The bench seat of a small display tractor needs its cushion. It also has to hide two screws.

Sizes in mm from a point on the middle plane, on the flat top of the seat box; x runs rearward.

- Two holes in the box, 1.6 deep, lie at x 0, y ±7.5. They narrow from 1.4 across at the mouth to 1.26 at the floor.
- Between them is an open well with the screws, from x −2.9 to 3.7 and y ±5.2. The heads stay 3 below the top. Cover the well fully.
- The backrest's two stays rise behind, with their front faces at x 4.4.
- The mudguards' inner faces are 22 apart.
- It should look like a padded bench in tan, and stay put when touched. 30,000 a year.

A plain padded block does both jobs. It measures 8.4 x 19.2 mm and is 2.4 mm thick. It overlaps the well by 0.5 mm at the rear, the tightest side, and still stands 0.2 mm clear of the backrest's stays. About 1.4 mm is free at each mudguard.

The upper edges and corners are rounded by 0.6 mm to look like upholstery. The underside stays flat and sharp, so it closes on the seat box without a gap and serves as the mould's parting face.

Two pegs, 1.1 mm across and 1.4 mm long, drop into the holes. They leave 0.15 mm a side for paint and glue at the mouths, 0.09 mm at their tips, and don't reach the holes' floors, so the cushion sits on its face.

It is moulded in ABS, with the pegs in the core half and the gate at the rear edge by the backrest, then painted tan.

The model, in OpenSCAD:

```openscad
// Cushion.

$fn = 96;

PEG_D = 1.1;
PEG_L = 1.4;
CUSHION_PEG_PITCH = 15;
CUSHION_L = 8.4;
CUSHION_T = 2.4;
SEAT_W = 19.2;
SEAT_R = 0.6;

eps = 0.01;

module pegs() {
    for (y = [-1, 1] * CUSHION_PEG_PITCH / 2)
        translate([0, y, -PEG_L])
            cylinder(d = PEG_D, h = PEG_L + eps);
}

// upright post with a domed top
module corner() {
    rotate_extrude()
        intersection() {
            union() {
                square([SEAT_R, CUSHION_T - SEAT_R]);
                translate([0, CUSHION_T - SEAT_R])
                    circle(r = SEAT_R);
            }
            square([SEAT_R, CUSHION_T]);
        }
}

module cushion() {
    hull()
        for (x = [-1, 1], y = [-1, 1])
            translate([x * (CUSHION_L / 2 - SEAT_R), y * (SEAT_W / 2 - SEAT_R), 0])
                corner();
    pegs();
}

cushion();
```
